- A toy elephant wears a jewelled cap that glows red. This part is that cap and closes the opening over the lamp.
- Positions in mm: x forward, y from the middle plane, z above the floor.
- It lies on a head of 27.3 radius, centred at x = 38.3, z = 79. Toward the sides the head draws in, by about 0.4 mm at y = ±16.3.
- It must cover an opening from x = 29 to 43.5 and y ±12. The lamp's tip is at x = 43.2, z = 80.
- One ledge on each side can hold it: underside at z = 91.6, edge at y = ±16.45, reached through notches from x = 34.85 to 43.15.
- A child may pull with 90 N at any edge. The toy is dropped from 850 mm.
- It goes on from above by hand and need not come off again.
- Yearly need: 200,000.

Clear PC suits a part that must glow, snap in once and survive drops. It is injection moulded in polished steel, with the gate on a barb that nobody sees.

The inside clears the head by 0.15 mm along the middle and by about 0.5 mm at the sides. The outside is a sphere of 27.7 mm radius, set a little higher and further forward, which leaves a wall of about 1.2 mm at the back and 2 mm at the front. The cap runs from x = 22 to 57 and is 32.6 mm wide, so it hides the opening. Low beads at 3.5 mm pitch scatter the light.

Two hooks, 1.8 mm thick, reach down to the ledges. They narrow from 7.6 mm at the cap to 6.6 mm at the barb, so that the mould's halves can shut along their sides. Snapping in bends each 0.65 mm over about 9.6 mm: 1.5 × 1.8 × 0.65/9.6² = 1.9 % strain.

The worst pull is at a side point of the front rim, 31 mm ahead of the rear edge, about which the cap tips, and 11 mm off the middle. The hooks are 17 mm ahead and 16.3 mm off the middle, so the nearer one takes 90 × 31/17/2 + 90 × 11/16.3/2 = 112 N. The hook is weakest at the barb, where it measures 6.6 × 1.75 mm and the ledge bears 1.35 mm off its middle: 112/(6.6 × 1.75) + 6 × 112 × 1.35/(6.6 × 1.75²) = 55 MPa. That is below the yield of PC, about 60 MPa, but with little to spare.

The model, in CadQuery:

```python
"""Head cap lens."""

import math
import cadquery as cq

SHUT_OFF = 3.2  # of faces where the mould's halves shut on each other
PAST = 1  # the hooks' outline and the block that trims it run on this far
HEAD_X, HEAD_Z, HEAD_R = 38.3, 79, 27.3
LENS_GAP = 0.15
LENS_WALL = 1.9
CAP_R, CAP_AHEAD, CAP_HALF, CAP_RIM_R = 27.7, 0.7, 16.3, 1  # radius of its face, and how far its centre lies ahead of the head's; half width
CAP_CENTRE = cq.Vector(HEAD_X + CAP_AHEAD, 0, HEAD_Z + HEAD_R + LENS_GAP + LENS_WALL - CAP_R)
CAP_FOOT_Z = 98  # just under its lowest edge
CAP_BACK = [(22, 0), (23.3, 7), (28, 13), (35, CAP_HALF)]  # half outline, seen from above
CAP_LOBES = [(43, CAP_HALF), (48.6, 14.8), (53.5, 11.2), (49.6, 8.6), (45.3, 7.3), (51.6, 4.6), (57, 0)]
BEAD_PITCH, BEAD_R, BEAD_RISE = 3.5, 1.5, 0.6
BEAD_FIELD = (37, 13.8, 15.2)  # x of its middle, half length, half width
LOBE_BEADS = [(45.6, 12.6), (49.2, 11.6), (48.2, 2.6), (51.8, 0)]
HOOK_BARB, HOOK_NOSE = 0.8, 2.2
CAP_CATCH_Z, CAP_HOOK_X, CAP_HOOK_W, CAP_HOOK_T = 91.5, 39, 8, 1.8


def ball(centre, radius):
    """A sphere whose seam lies at the bottom and whose poles lie at the sides."""
    return cq.Workplane(cq.Plane(centre, (0, 0, -1), (0, 1, 0))).sphere(radius)


def cap_outline():
    half = cq.Workplane("XY").spline(CAP_BACK, tangents=[(0, 1), (1, 0)]).lineTo(*CAP_LOBES[0])
    for k in (0, 2, 4):
        half = half.threePointArc(CAP_LOBES[k + 1], CAP_LOBES[k + 2])
    half = half.wire().val()
    rim = cq.Wire.combine([half, half.mirror("XZ")])[0]
    lobe_corners = cq.selectors.BoxSelector((CAP_LOBES[0][0] + 1, -CAP_HALF, -1), (CAP_LOBES[6][0] + 1, CAP_HALF, 1))
    return cq.Sketch().face(rim).clean().vertices(lobe_corners).fillet(CAP_RIM_R + 0.1).reset()


def cap_beads():
    places = [(x, way * y) for x, y in LOBE_BEADS for way in ((1, -1) if y else (1,))]
    middle, long, wide = BEAD_FIELD
    for row in range(-4, 5):
        for column in range(-5, 4):
            x, y = HEAD_X - 1 + BEAD_PITCH * (column + row % 2 / 2), BEAD_PITCH * 0.95 * row
            if math.hypot((x - middle) / long, y / wide) < 1 and x < CAP_LOBES[4][0] - (BEAD_R if abs(row) > 1 else 0.3):
                places.append((x, y))
    beads = []
    for x, y in places:
        dx = x - CAP_CENTRE.x
        normal = cq.Vector(dx, y, math.sqrt(CAP_R ** 2 - dx ** 2 - y ** 2)).normalized()
        beads.append(cq.Solid.makeSphere(BEAD_R, CAP_CENTRE + normal * (CAP_R + BEAD_RISE - BEAD_R), normal, 15, 90, 360))
    return cq.Workplane("XY").newObject(beads)


def cap_hook(way):
    """A snap hook. Its outer face looks toward way; its barb bears upward at the catch."""
    top = HEAD_Z + math.sqrt((HEAD_R + 0.7) ** 2 - CAP_HALF ** 2)
    rise = 0.8 * CAP_HOOK_T
    nose = CAP_CATCH_Z - HOOK_NOSE
    corners = [
        (-0.1, top),
        (0, CAP_CATCH_Z),
        (HOOK_BARB, CAP_CATCH_Z),
        (HOOK_BARB, CAP_CATCH_Z - 0.4),
        (-0.3, nose),
        (-CAP_HOOK_T + 0.1, nose),
        (-CAP_HOOK_T - 0.15, top + rise),
    ]
    arm = (
        cq.Workplane("YZ", origin=(CAP_HOOK_X, 0, 0))
        .polyline([(way * (CAP_HALF + u), z) for u, z in corners])
        .close()
        .extrude(CAP_HOOK_W / 2 + PAST, both=True)
    )
    block = (
        cq.Workplane("YX", origin=(CAP_HOOK_X, way * CAP_HALF, top + rise + PAST))
        .rect(6, CAP_HOOK_W)
        .extrude(top + rise - nose + 2 * PAST, taper=SHUT_OFF)
    )
    return arm.intersect(block)


def cap_skin():
    prism = (
        cq.Workplane("XY", origin=(0, 0, CAP_FOOT_Z))
        .placeSketch(cap_outline())
        .extrude(CAP_CENTRE.z + 2 * CAP_R - CAP_FOOT_Z)
    )
    skin = ball(CAP_CENTRE, CAP_R).intersect(prism)
    return skin.faces("%SPHERE").edges().fillet(CAP_RIM_R).union(cap_beads())


result = (
    cap_skin()
    .cut(ball((HEAD_X, 0, HEAD_Z), HEAD_R + LENS_GAP))
    .union(cap_hook(-1))
    .union(cap_hook(1))
)
```
